- Hand dial that sets a cutting carriage's speed, used with gloves and read from above.
- It hangs under the round lid of the controller. Datum: the lid's outer face, measured away from it along the shaft.
- Shaft: 6 diameter, plastic, ends at 13.5, turns through 300°.
- A nut round the shaft, 16 across flats, reaches out to 5. The threaded bush that carries it, 10 across, reaches out to 5.5.
- The lid is 60 across, with an index dot on its edge.
- The dial must not rub on the lid, and must come off without opening the controller.
- Hot sparks nearby.
- One per carriage, 400 carriages yearly.

The scale must show past a 60 mm lid, so the dial is 66 across and its face has a 3 mm visible rim. Eleven ticks there divide the 300° into steps of 30° against the lid's dot. Turned 6061 stands the sparks, and the ticks are cut in 0.4 deep, so they can't burn off.

The ticks all look alike, so without figures nobody can tell the third from the seventh, and the setting can't be read. Figures from 0 to 10 are therefore cut beside the ticks, equally deep and in strokes 0.3 wide. They are 2 high, to fit the 2.2 of flat rim between the lid's edge and the 0.8 chamfer, and stand upright to a reader on the dot's side.

The figures at the dot rise as the dial turns clockwise, seen from above. The controller's designer is asked to connect the potentiometer's two outer leads so that the speed rises that way too. The dial is clamped with 0 at the dot and the shaft at its slow end.

The dial is 13 high and sits 1 mm off the lid. A recess 21 across and 5 deep clears the nut, whose corners measure 18.5, and its floor lies 0.5 past the end of the bush. Below it an 8 mm long bore takes the shaft.

The underside is dished 7 deep between a 28 mm hub and the rim. An M4 set screw in the hub grips the shaft. The rim would hide it, so a 6.5 wide notch in the rim lets the key in from the side.

The part in build123d (millimetres):

```python
"""Speed dial. Z = 0 is its underside, 14 from the lid's outer face, and Z points up to the lid."""

import math
from collections import namedtuple
from build123d import *

CONTROL_D = 60
DIAL_D, DIAL_H, DIAL_DISH, DIAL_NOTCH, DIAL_SWING, DIAL_TICKS = 66, 13, 7, -115, 300, 11
DIAL_INDEX = -90
X, Y, Z = Vector(1, 0, 0), Vector(0, 1, 0), Vector(0, 0, 1)
UP = (Align.CENTER, Align.CENTER, Align.MIN)
COARSE = {2: 0.4, 3: 0.5, 4: 0.7, 5: 0.8, 6: 1, 8: 1.25, 10: 1.5, 12: 1.75}


def polar(r, angle, about=(0, 0)):
    return about[0] + r * math.cos(math.radians(angle)), about[1] + r * math.sin(math.radians(angle))


def radial(angle):
    return Vector(*polar(1, angle), 0)


def at(origin, axis=Z, x=None):
    """A place whose Z is the axis."""
    return Plane(origin, x_dir=x or (Y if abs(Vector(axis).X) > 0.99 else (X - axis * axis.X)), z_dir=axis).location


def outline(points, plane=Plane.XY):
    """A closed outline through points (x, y), or (x, y, radius) at a rounded corner."""
    corners = []
    for before, point, after in zip(points[-1:] + points[:-1], points, points[1:] + points[:1]):
        here = Vector(*point[:2])
        back, on = (Vector(*before[:2]) - here).normalized(), (Vector(*after[:2]) - here).normalized()
        if len(point) < 3 or not point[2]:
            corners.append([here])
            continue
        half = math.radians(back.get_angle(on)) / 2
        reach, rise = point[2] / math.tan(half), point[2] / math.sin(half) - point[2]
        corners.append([here + back * reach, here + (back + on).normalized() * rise, here + on * reach])
    edges = []
    for corner, following in zip(corners, corners[1:] + corners[:1]):
        if len(corner) == 3:
            edges.append(Edge.make_three_point_arc(*corner))
        if (following[0] - corner[-1]).length > 1e-6:
            edges.append(Edge.make_line(corner[-1], following[0]))
    return plane * Face(Wire(edges))


def rounded_box(x0, y0, x1, y1, radius=0):
    return [(x0, y0, radius), (x1, y0, radius), (x1, y1, radius), (x0, y1, radius)]


def profile(start, outside, inside=(), edge=0.4):
    """Half section (r, z) of a turned piece. From z = start each row (diameter, z) runs on to its z; two diameters make a cone.
    Corners are chamfered by edge as lead-ins, but for those of narrow grooves."""
    def run(rows):
        points, z = [], start
        for d, end in rows:
            first, last = d if isinstance(d, tuple) else (d, d)
            points += [p for p in ((first / 2, z), (last / 2, end)) if p not in points[-1:]]
            z = end
        return points

    ring = run(outside) + run(inside or [(0, outside[-1][1])])[::-1]
    points = [Vector(*p) for p in ring]
    count = len(points)
    turn = [(points[k] - points[k - 1]).normalized().cross((points[(k + 1) % count] - points[k]).normalized()).Z for k in range(count)]
    result = []
    for k, here in enumerate(points):
        back, on = points[k - 1] - here, points[(k + 1) % count] - here
        groove = any(turn[(k + s) % count] < -0.99 > turn[(k + 2 * s) % count] and turn[(k + 2 * s) % count] < -0.99
                     and abs(points[(k + s) % count].Y - points[(k + 2 * s) % count].Y) < 3 for s in (-1, 1))
        size = math.floor(min(edge, 0.4 * back.length, 0.4 * on.length) * 10 + 1e-6) / 10
        if turn[k] > 0.99 and here.X > 0 and size >= 0.2 and not groove:
            result += [tuple(here + way.normalized() * size)[:2] for way in (back, on)]
        elif abs(turn[k]) > 1e-9:
            result.append(ring[k])
    return result


def half_section(points):
    return outline(points, Plane.XZ)


Bore = namedtuple("Bore", "kind at along d depth pitch sink", defaults=(None, 0))


def thread_pitch(hole):
    return hole.pitch or COARSE[hole.d]


def pilot(hole):
    """Diameter and depth of the drill that goes first."""
    if hole.kind == "tap":
        return round(hole.d - thread_pitch(hole) + 0.01, 1), hole.depth + 2.2 * thread_pitch(hole)
    return (round(hole.d - (0.2 if hole.d < 13 else 0.5), 1), hole.depth + 0.6) if hole.kind == "ream" else (hole.d, hole.depth)


def flat_bottomed(hole):
    return hole.kind in ("flat", "bore") or hole.kind == "tap" and hole.d > 14


def holes(bores):
    """Cuts these holes from the part that is being built."""
    for hole in bores:
        d, depth = pilot(hole)
        point = 0 if flat_bottomed(hole) else d / 2 / math.tan(math.radians(59))
        sink = hole.sink or (hole.d + 0.8) * (hole.kind in ("ream", "bore"))
        mouth = [(sink / 2, 0), (hole.d / 2, (sink - hole.d) / 2)] if sink > hole.d else [(hole.d / 2, 0)]
        floor = [(d / 2, hole.depth), (d / 2, depth)] if depth > hole.depth else []
        with Locations(at(hole.at, Vector(hole.along).normalized())):
            add(Solid.revolve(half_section([(0, 0), *mouth, (hole.d / 2, hole.depth), *floor, (0, depth + point)]), 360, Axis.Z), mode=Mode.SUBTRACT)


SPEED_DIAL = profile(0, [(DIAL_D, DIAL_H)], [(6, DIAL_H - 5), (21, DIAL_H)], edge=0.8)
DIAL_HOLES = [Bore("tap", radial(DIAL_NOTCH) * 14 + Z * 3.5, -radial(DIAL_NOTCH), 4, 13)]
DIAL_RIM, NOTCH_W, TICK = (14, 28), 6.5, (0.8, 0.4)
DIAL_MARKS = [DIAL_INDEX + DIAL_SWING * (k / (DIAL_TICKS - 1) - 0.5) for k in range(DIAL_TICKS)]
FIGURE_SIZE, FIGURE_STROKE, FIGURE_STEP = (1.2, 2), 0.3, 3  # the step, in degrees, leads from a tick to its figure and on to the next
FIGURES = ["79317", "782 13", "796413", "7931 46", "746 93", "974631", "971364", "793", "79317 46", "647931"]  # strokes of 0 to 9, between points that lie as on a number pad


def ticks(angles, r0, r1, z):
    with BuildSketch(Plane.XY.offset(z)) as marks:
        with Locations(*[Rot(0, 0, a) * Pos((r0 + r1) / 2, 0) for a in angles]):
            SlotCenterToCenter(r1 - r0, TICK[0])
    extrude(marks.sketch, TICK[1], both=True, mode=Mode.SUBTRACT)


def pad_point(key):
    """Where this key of the number pad lies, from the middle of a figure."""
    row, column = divmod(int(key) - 1, 3)
    return (column - 1) * (FIGURE_SIZE[0] - FIGURE_STROKE) / 2, (row - 1) * (FIGURE_SIZE[1] - FIGURE_STROKE) / 2


def figures(angles, r, z):
    """Numbers the ticks from 0, with the figures' feet outwards."""
    with BuildSketch(Plane.XY.offset(z)) as numbers:
        for number, angle in enumerate(angles):
            for place, figure in enumerate(str(number), 1):
                for stroke in FIGURES[int(figure)].split():
                    for start, end in zip(stroke, stroke[1:]):
                        (x0, y0), (x1, y1) = pad_point(start), pad_point(end)
                        with Locations(Rot(0, 0, angle + 90 + place * FIGURE_STEP) * Pos((x0 + x1) / 2, (y0 + y1) / 2 - r)):
                            Rectangle(abs(x1 - x0) + FIGURE_STROKE, abs(y1 - y0) + FIGURE_STROKE)
    extrude(numbers.sketch, TICK[1], both=True, mode=Mode.SUBTRACT)


with BuildPart() as dial:
    revolve(half_section(SPEED_DIAL), Axis.Z)
    revolve(half_section(rounded_box(DIAL_RIM[0], 0, DIAL_RIM[1], DIAL_DISH)), Axis.Z, mode=Mode.SUBTRACT)
    with Locations(Rot(0, 0, DIAL_NOTCH) * Pos(DIAL_D / 2 - 3, 0)):
        Box(10, NOTCH_W, DIAL_DISH, align=UP, mode=Mode.SUBTRACT)
    ticks(DIAL_MARKS, CONTROL_D / 2 - 1, DIAL_D / 2, DIAL_H)
    figures(DIAL_MARKS, CONTROL_D / 2 + 1.1, DIAL_H)  # in the middle of the flat rim that shows past the lid
    holes(DIAL_HOLES)

result = dial.part
```
